A laser welding torch has to stand well ahead of a robot's flange. Design the bar that carries it. The bar rises at right angles from a steel foot plate, 196 x 40 x 8 mm, and is joined to it for good; the plate's top is the datum. A flat torch holder, 8 mm thick, lies against one side of the bar and has two M6 threads on the bar's centreline, at 246 and 274 mm. Nothing may stand between bar and holder.

Torch and holder weigh about 1 kg, and the torch's hose can pull sideways with 50 N at 260 mm. The bar should give less than 0.1 mm under that pull, since the weld follows the tip. Spatter and fume reach it. One goes on each of 400 robots a year.

Stiffness decides the section. A 30 x 30 x 3 mm square tube has I = (30⁴ - 24⁴)/12 = 39,900 mm⁴ and gives FL³/3EI = 0.035 mm under 50 N at 260 mm. A 20 x 20 x 2 tube would give 0.18 mm and fail.

Square tube in S235 also brings the flat side that the holder needs, and it welds readily to the foot. The bar is sawn to 290 mm, which leaves 16 mm beyond the upper screw, then drilled and tumbled. It is plated after welding. The plate closes the tube's foot, and the screws' holes are far up. With no other opening, the tube would keep 0.14 litres of acid from the baths if hung foot down, and rust; hung foot up, it would keep as much air, which shuts the baths out. So an 8 mm hole through the wall opposite the holder, centred 10 mm above the plate, lets the air out, and the bar is hung foot up, so that it empties through its open top. The hole's edge stays 6 mm off the plate, clear of the weld. A little air is left in those 6 mm and may leave them bare inside. Plating reaches only a few centimetres into so narrow a tube anyway, so most of the inside gets little or none, but a 3 mm wall can spare some rust there. The hole adds about 1% to the bar's give, which stays at 0.035 mm.

The screws work from inside the tube. Each passes an 11 mm hole in the far wall, and its head bears on the inside of the near wall, which has a 6.6 mm hole. Only 3 mm of steel is clamped, so the tube cannot be crushed and short screws reach the holder.

CAD program (CadQuery, mm):

```python
"""Torch bar."""

import cadquery as cq

BAR_W, BAR_WALL, BAR_L, BAR_SCREWS = 30, 3, 290, (246, 274)
VENT_D, VENT_UP = 8, 10  # the foot plate closes the tube, which is plated foot up


def rounded(w, h, r):
    return cq.Sketch().rect(w, h).vertices().fillet(r)


bar = cq.Workplane("XY").placeSketch(rounded(BAR_W, BAR_W, BAR_WALL + 1)).extrude(BAR_L)
bore = cq.Workplane("XY").placeSketch(rounded(BAR_W - 2 * BAR_WALL, BAR_W - 2 * BAR_WALL, 1)).extrude(BAR_L)

# the heads pass one wall and bear on the other
screws = [(0, z) for z in BAR_SCREWS]
shanks = cq.Workplane("YZ").pushPoints(screws).circle(6.6 / 2).extrude(BAR_W)
heads = cq.Workplane("YZ").pushPoints(screws).circle(11 / 2).extrude(-BAR_W)

# lets the air out in the baths; drilled from the heads' side
vent = cq.Workplane("YZ").center(0, VENT_UP).circle(VENT_D / 2).extrude(-BAR_W)

result = bar.cut(bore).cut(shanks).cut(heads).cut(vent)
```
